A drone's leg is a channel, open toward the hull, and would bend too far when the craft drifts as it lands. Design the brace that stops this.

Datum: the inner end of the leg's open face, measured out and up in the leg's plane. The face runs level to (33, 0), slopes to (49.5, −9.5), then goes straight down to (67, −114). The channel is 11.6 wide at the datum and narrows 0.9 degrees a side going outward.

Two vertical 2.9 mm screws, at 15 and 28 out, pass through brace and leg into the hull, with their heads bearing level with the face. The channel's roof, which rises 16 degrees outward, lies 5.8 and 9.6 above the face there. Two 2.2 mm screws hold the brace to bosses in the leg at (51.5, −21.3) and (57.1, −54.9), rising 20 degrees outward. The bosses end 2.6 inside the face.

The foot, at (74, −117), closes round the leg's last 16.5 mm and takes 100 N up and 50 N outward. It works in salt water. Four a craft, 12,000 a year.

A strut from the hull screws to the lower leg makes a triangle, so the drag becomes a straight pull. About the leg's bend at (44, 1), the foot's loads give 50 × 118 + 100 × 30 = 8.9 N m. The strut passes some 27 mm from there and pulls with about 330 N.

The strut is two plates, each 2.1 mm thick, joined by a web. Near the lower end, where each narrows to a rail 6.2 mm wide, 330 / (2 × 2.1 × 6.2) is 13 MPa. Beside the upper slot, the rail in line with the pull is only 4.7 mm wide; if it takes the whole pull, 330 / (2 × 2.1 × 4.7) is 17 MPa. Both are low for glass-filled nylon, even wet.

A spine 2.6 mm thick fills the mouth of the leg's channel with 0.15 mm a side and rests on its bosses. It runs to the leg's end, so the foot closes on a full section. Round posts carry the hull screws' grip through to the leg.

It is moulded sideways, with one slide for the space between the plates. The three upright holes lie across both pulls, so they are drilled afterwards. The lower leg screw may have to hold 8900 / 57 = 160 N, which needs a test.

The part in CadQuery (millimetres):

```python
"""Brace. x points outward and z up; the brief's datum lies at x = 1, z = 117."""

import math
import cadquery as cq
from cadquery import Vector

LEG_HALF = 7.8
LEG_DRAFT = 0.9
LEG_WALL = 2
LEG_LEAN = 9.5
LEG_PULL = 20
LEG_TIP, LEG_APEX = (1, 120.6), (39, 131.5)
LEG_UNDER_Z, LEG_CROOK_R, LEG_KNEE, LEG_LENGTH = 117, 34, (50.5, 107.5), 105.7
LEG_BOLTS = (16, 29)
LEG_SCREW_DOWN = (12, 46)
SPINE_T, STRUT_T, STRUT_ANGLE, STRUT_TOP, STRUT_W, STRUT_RAIL = 2.6, 2.1, 33, 10, 12.5, 4.5


def tan(angle):
    return math.tan(math.radians(angle))


def polar(r, angle):
    return Vector(r * math.cos(math.radians(angle)), r * math.sin(math.radians(angle)))


def peg(at, way, d, length):
    """A round boss or core pin, d across."""
    return cq.Workplane(cq.Plane(origin=at, normal=way)).circle(d / 2).extrude(length)


def plate(points, half):
    """A polygon in the side view, extruded half to each side."""
    return cq.Workplane("XZ").polyline(points).close().extrude(half, both=True)


UP = (0, 0, 1)
LEG_DOWN, LEG_OUT, LEG_WAY = polar(1, LEG_LEAN - 90), polar(1, LEG_LEAN), polar(1, LEG_PULL)
LEG_END = Vector(LEG_KNEE) + LEG_DOWN * LEG_LENGTH
LEG_INNER = [Vector(LEG_TIP[0], LEG_UNDER_Z), Vector(LEG_CROOK_R, LEG_UNDER_Z), Vector(LEG_KNEE), LEG_END]


def upright(p, t=0):
    return Vector(p.x, t, p.y)


def shifted(points, by):
    """A line of points moved to its left, with mitred corners."""
    ways = [(b - a).normalized() for a, b in zip(points, points[1:])]
    ways = [Vector(-w.y, w.x) for w in ways]
    return [p + (m + n) * (by / (1 + m.dot(n))) for p, m, n in zip(points, ways[:1] + ways, ways + ways[-1:])]


def leg_taper(inset):
    """The leg's width: it narrows outward, which is its draft."""
    half = [(r, LEG_HALF - inset - r * tan(LEG_DRAFT)) for r in (-30, 100)]
    return (
        cq.Workplane("XY", origin=(0, 0, -10))
        .polyline([(r, -t) for r, t in half] + half[::-1])
        .close()
        .extrude(160)
    )


def leg_screws():
    """Where the two screws that hold the brace cross the leg's open side."""
    return [upright(Vector(LEG_KNEE) + LEG_DOWN * d) for d in LEG_SCREW_DOWN]


def strut_point(down, across):
    """A point of the brace's strut: down a line from the top of its lower edge, and across it. The edge itself runs 1.6 degrees steeper."""
    return Vector(STRUT_TOP, LEG_UNDER_Z) + polar(down, STRUT_ANGLE - 90) + polar(across, STRUT_ANGLE)


def brace_gap():
    """The room between the brace's two lattice plates, less the web that ties them."""
    tie = strut_point(56.3, 0)
    web = [tie + polar(a, LEG_PULL) + polar(b, LEG_PULL + 90) for a, b in ((0.3, 0.3), (35, 0), (35, 2.9), (0.3, 2.6))]
    room = LEG_INNER + [LEG_END - LEG_WAY * 95, Vector(LEG_TIP[0], LEG_UNDER_Z) - LEG_WAY * 25]
    return plate(room, 10).cut(plate(web, 10)).intersect(leg_taper(LEG_WALL + 0.15 + STRUT_T))


def brace_pins():
    """The two screw holes in the brace's spine, with their seats."""
    way = upright(LEG_WAY)
    return [peg(p + way * 0.5, way * -1, 4.6, 1.2) for p in leg_screws()] + [peg(p, way, 2.4, SPINE_T + 0.4) for p in leg_screws()]


def brace_blank():
    """The brace's outline, 14 thick, with 0.6 degrees of draft to both sides."""
    back = shifted(LEG_INNER, SPINE_T)
    toe = LEG_INNER[2] + LEG_DOWN * 79.5
    start = Vector(LEG_TIP[0] + 1, LEG_UNDER_Z)
    outline = [start, strut_point(0, 0), toe, LEG_END, back[3], back[2], back[1], Vector(8, back[1].y), start + Vector(0, 1.6)]
    narrowed = shifted(outline[-1:] + outline + outline[:1], 7 * tan(0.6))[1:-1]
    wires = [cq.Wire.makePolygon([upright(p, t) for p in points], close=True) for points, t in ((outline, 0), (narrowed, 7))]
    return cq.Workplane(obj=cq.Solid.makeLoft(wires, True)).mirror("XZ", union=True)


def brace_moulding():
    brace = brace_blank()
    for down, length in ((27.5, 18), (46, 14)):
        slot = (
            cq.Workplane("XZ")
            .pushPoints([strut_point(down, STRUT_W / 2)])
            .slot2D(length, 4.2, STRUT_ANGLE - 90)
            .extrude(8, both=True)
        )
        brace = brace.cut(slot)
    windows = [
        [(16, LEG_UNDER_Z - 0.6), (21.3, LEG_UNDER_Z - 8.5), (25.5, LEG_UNDER_Z - 0.6)],
        [strut_point(21, STRUT_W), strut_point(52, STRUT_W), LEG_INNER[2] + LEG_DOWN * 27 - LEG_OUT * 0.4,
         LEG_INNER[2] - LEG_OUT * 0.4, Vector(LEG_CROOK_R - 1, LEG_UNDER_Z - 0.4)],
        [strut_point(59, STRUT_RAIL), strut_point(84, STRUT_RAIL), LEG_INNER[2] + LEG_DOWN * 33.5 - LEG_OUT * 0.4],
    ]
    for window in windows:
        brace = brace.cut(plate(window, 8))
    brace = brace.intersect(leg_taper(LEG_WALL + 0.15)).cut(brace_gap())

    # the bolt bosses reach up to the underside of the leg's top wall
    roof = shifted([Vector(LEG_APEX), Vector(LEG_TIP)], LEG_WALL)
    channel = plate(roof + [Vector(LEG_TIP[0], LEG_UNDER_Z), Vector(LEG_APEX[0], LEG_UNDER_Z)], 10)
    for r in LEG_BOLTS:
        brace = brace.union(peg((r, 0, LEG_UNDER_Z + 1), UP, 6.6, 14).intersect(channel))
    for pin in brace_pins():
        brace = brace.cut(pin)
    return brace


BRACE_HOLES = [(8, 5.4), *[(r, 3.2) for r in LEG_BOLTS]]

brace = brace_moulding()
for r, d in BRACE_HOLES:
    brace = brace.cut(peg((r, 0, LEG_UNDER_Z), UP, d, 14))

result = brace
```
